- Job: line the hollow turning axis of a palletizing robot, so that rising cables never touch the gear round them and grease stays out of the cables.
- Datum: the underside of a fixed reducer carrier. It has a 120.04 mm bore, four M5 threads on a 140 circle, and a face groove for an O-ring of 124 bore and 2 cord.
- Above it a gear with a 124 mm bore spins round the same axis at about 1,000 rpm.
- A lip seal for a 120 mm shaft, fixed in the turntable, runs from 201 to 213 mm above the datum at up to 28 rpm.
- Inside pass two cable bundles, 43 and 32 mm thick, side by side. They twist 180° each way and need 100 mm clear, with a soft edge guard at each end.
- Grease outside, dry inside. 300 a year.

One plain tube can be cable guard, gear guard and seal track at once, so I turn it from C45 steel tube and blacken it. Above its flange the outside is 120 mm all the way to the lead-in at its top. It locates in the carrier's bore, clears the spinning gear by 2 mm all round and gives the lip its track. Only turned and blackened, that track would not be good enough: the tool's spiral can carry grease past the lip, and soft C45, at about 200 HB, wears into a groove. So I have the band from 200 to 212 mm above the datum induction hardened to at least 45 HRC and, after blackening, plunge-ground to 120 mm, Ra 0.2 to 0.8 µm. That leaves it bright, so it is greased as the seal goes on. The top ends 217 mm above the datum, 4 mm past the seal. A 1 mm chamfer there would be too small to let the seal slide on safely: it brings the edge down only to 118 mm, where a lip for a 120 mm shaft needs about 114.5 mm, or it can fold or be cut. So the top has a lead-in 2.75 mm deep and 5 mm long, with its edges rounded to 0.5 mm; it starts 212 mm above the datum, clear of the lip, and leaves about 1 mm of flat at the top.

The bore is 110 mm. That leaves a 5 mm wall, and room for push-in edge guards while the passage stays over 100 mm.

At the bottom a flange 156 across and 8 thick lies against the carrier and covers the O-ring's groove. Four 5.5 mm holes on the 140 circle take the M5 screws from below; their 8.5 mm heads stay almost 4 mm inside the rim. The bore is cut from both ends, since the part is 225 mm long.

The model, in build123d:

```python
"""Cable sleeve."""

import math
from typing import NamedTuple
from build123d import *

SLOT_PLAY = 1                       # at each end of a dowel's slot
LEAD = 1                            # lead-in chamfer of seats and shaft ends
CLEARANCE = {3: 3.4, 4: 4.5, 5: 5.5, 6: 6.6, 8: 9, 10: 11, 12: 13.5, 16: 17.5}      # ISO 273
COUNTERBORE = {5: 10, 6: 11, 8: 14, 10: 18, 12: 20, 16: 26}
UP, DOWN, EAST, WEST, NORTH, SOUTH = (Vector(v) for v in ((0, 0, 1), (0, 0, -1), (1, 0, 0), (-1, 0, 0), (0, 1, 0), (0, -1, 0)))
BASE_TOP = 163
NECK_TOP = 368
J1_SEAL = (120, 150, 12)


def polar(radius, angles, about=(0, 0)):
    x, y = tuple(about)[:2]
    return [(x + radius * math.cos(math.radians(a)), y + radius * math.sin(math.radians(a))) for a in angles]


def circle_of(count, diameter, start=0, about=(0, 0)):
    return polar(diameter / 2, [start + 360 * k / count for k in range(count)], about)


def corners(width, height, about=(0, 0)):
    x, y = tuple(about)[:2]
    return [(x + i * width / 2, y + j * height / 2) for i in (-1, 1) for j in (-1, 1)]


def at_z(spots, z):
    return [Vector(*tuple(spot)[:2], z) for spot in spots]


class Cut(NamedTuple):
    """A machined feature at each of its spots. `out` points from the spot out of the metal."""
    kind: str
    spots: list
    out: Vector
    d: float
    depth: float = 0
    through: bool = False
    inner: float = 0        # a face's or a seat's hole
    over: float = 0         # how far the cut reaches out beyond its spot
    sink: tuple = ()        # counterbore: diameter, depth
    pitch: float = 0
    lead: float = 0
    spare: float = 2        # drilled beyond a plain blind hole's depth
    turn: float = 0         # of a pad or a slot, about `out`

    def seats(self, lift=0):
        """Where a screw's head, a plug or a dowel lies on each hole."""
        lift -= self.sink[1] if self.sink else 0
        return [Location(Plane(spot + self.out * lift, z_dir=self.out)) for spot in self.spots]

    @property
    def drill_depth(self):
        return self.depth if self.through else self.depth + (3 * self.pitch or self.spare)

    @property
    def drill(self):
        return round(self.d - {"tap": self.pitch, "ream": 0.2 if self.d < 13 else 0.5, "slot": 0.2}.get(self.kind, 0), 1)


def drilled(spots, out, d, depth, sink=(), over=0):
    return Cut("drill", spots, out, d, depth, True, over=over, sink=sink)


def cleared(spots, out, thread, depth, sunk=0, over=0):
    """Clearance holes for cap screws, counterbored `sunk` deep."""
    return drilled(spots, out, CLEARANCE[thread], depth, (COUNTERBORE[thread], sunk) if sunk else (), over)


def spun(points):
    with BuildSketch(Plane.XZ) as half:
        Polygon(*dict.fromkeys(points), align=None)
    return Solid.revolve(half.sketch.face(), 360, Axis.Z)


def cutter(cut):
    """The room that one feature takes, about z, with its mouth at z = 0."""
    r, top = cut.d / 2, cut.over + 0.5
    if cut.kind == "face":
        return spun([(0, 0), (r, 0), (r, top), (0, top)])
    if cut.kind == "pad":
        return Solid.extrude(Rot(0, 0, cut.turn) * oblong(cut.d, cut.depth, (0, 0), 10), UP * top)
    end = -cut.depth - 0.5 * cut.through
    if cut.kind == "slot":
        with BuildSketch(level(end)) as slot:
            SlotCenterToCenter(2 * SLOT_PLAY, cut.d, rotation=cut.turn)
        return Solid.extrude(slot.sketch.face(), UP * (top - end))
    if cut.sink:
        mouth = [(0, top), (cut.sink[0] / 2, top), (cut.sink[0] / 2, -cut.sink[1]), (r, -cut.sink[1])]
    elif cut.lead:
        mouth = [(0, top), (r + cut.lead, top), (r + cut.lead, 0), (r, -cut.lead)]
    else:
        mouth = [(0, top), (r, top)]
    if cut.through or cut.kind == "bore":
        return spun([*mouth, (r, end), (0, end)])
    core = cut.drill / 2
    return spun([*mouth, (r, end), (core, end), (core, -cut.drill_depth), (0, -cut.drill_depth - core / math.tan(math.radians(59)))])


def machine(cuts):
    """Takes the features out of the part that is being built: faces, then seats, then holes."""
    for kinds in (("face", "pad"), ("bore",), ("drill", "tap", "ream", "slot")):
        rooms = [(cutter(cut), cut) for cut in cuts.values() if cut.kind in kinds]
        if rooms:
            add([room.moved(Location(Plane(spot, z_dir=cut.out))) for room, cut in rooms for spot in cut.spots], mode=Mode.SUBTRACT)


def level(z):
    return Plane.XY.offset(z)


def rounded(*points):
    """A polygon of (x, y) or (x, y, corner radius)."""
    with BuildSketch() as outline:
        Polygon(*[p[:2] for p in points], align=None)
        for x, y, radius in (p for p in points if len(p) > 2):
            fillet(outline.vertices().sort_by_distance((x, y, 0))[0], radius)
    face = outline.sketch.face()
    return face if face.normal_at().Z > 0 else -face


def oblong(width, height, about, radius):
    return rounded(*[(*corners(width, height, about)[k], radius) for k in (0, 2, 3, 1)])


class Turned(NamedTuple):
    """A round piece along z: from `start` on, (diameter, length) outside and inside; a diameter of 0 is solid."""
    start: float
    outside: tuple
    inside: tuple = ()
    threads: tuple = ()     # (index of the outside step, pitch)
    lead: float = LEAD

    def run(self, steps):
        z, points = self.start, []
        for d, length in steps:
            points += [(d / 2, z), (d / 2, z + length)]
            z += length
        return points

    @property
    def end(self):
        return self.start + sum(length for _, length in self.outside)

    def section(self):
        """The half section, anticlockwise, with a lead-in on every outer corner."""
        ring = [Vector(p) for p in self.run(self.outside) + self.run(self.inside or ((0, self.end - self.start),))[::-1]]
        points = []
        for before, corner, after in zip(ring[-1:] + ring, ring, ring[1:] + ring[:1]):
            back, on = before - corner, after - corner
            if corner.X > 0 and on.cross(back).Z > 0:
                size = min(self.lead, back.length / 2 - 0.2, on.length / 2 - 0.2)
                size = math.floor(size * 10 + 0.01) / 10
                points += [corner + back.normalized() * size, corner + on.normalized() * size] if size > 0.15 else [corner]
            else:
                points.append(corner)
        return [(p.X, p.Y) for p in points]

    def male_threads(self):
        ends = self.run(self.outside)
        return [thread(True, self.outside[k][0], pitch, ends[2 * k][1], ends[2 * k + 1][1]) for k, pitch in self.threads]


def thread(male, d, pitch, start, end):
    start, end = ([0, 0, p] if isinstance(p, (int, float)) else list(p) for p in (start, end))
    return {"male": male, "d": d, "pitch": pitch, "from": start, "to": end}


CARRIER_PILOT = 8
SLEEVE_CIRCLE = 140
SEAL_LEAD = (2.75, 5, 0.5)          # lead-in at the top, over which the seal's lip slides on: depth, length, radius of its edges
# The seal's track, from z = 200 to 212, is induction hardened to at least 45 HRC and plunge-ground after blackening, to Ra 0.2 to 0.8
CABLE_SLEEVE = Turned(-8, ((156, 8), (J1_SEAL[0], NECK_TOP + 4 - BASE_TOP + CARRIER_PILOT)), ((110, NECK_TOP + 12 - BASE_TOP + CARRIER_PILOT),))
CABLE_SLEEVE_CUTS = {"screws": cleared(at_z(circle_of(4, SLEEVE_CIRCLE, 45), CABLE_SLEEVE.start), DOWN, 5, 8)}


def on(frame, cut, lift=0):
    return [frame * seat for seat in cut.seats(lift)]


shape = CABLE_SLEEVE
cuts = CABLE_SLEEVE_CUTS
(depth, length, radius), track, top = SEAL_LEAD, J1_SEAL[0] / 2, shape.end

with BuildPart() as piece:
    with BuildSketch(Plane.XZ) as half:
        Polygon(*shape.section(), align=None)
        # the seal's lead-in takes the place of the plain one; its cut runs out beyond the metal at both ends
        Polygon((track + depth, top - 2 * length), (track + depth, top + length), (track - 2 * depth, top + length), align=None, mode=Mode.SUBTRACT)
        fillet([half.vertices().sort_by_distance((*spot, 0))[0] for spot in ((track, top - length), (track - depth, top))], radius)
    revolve(axis=Axis.Z)
    machine(cuts or {})

result = piece.part
```
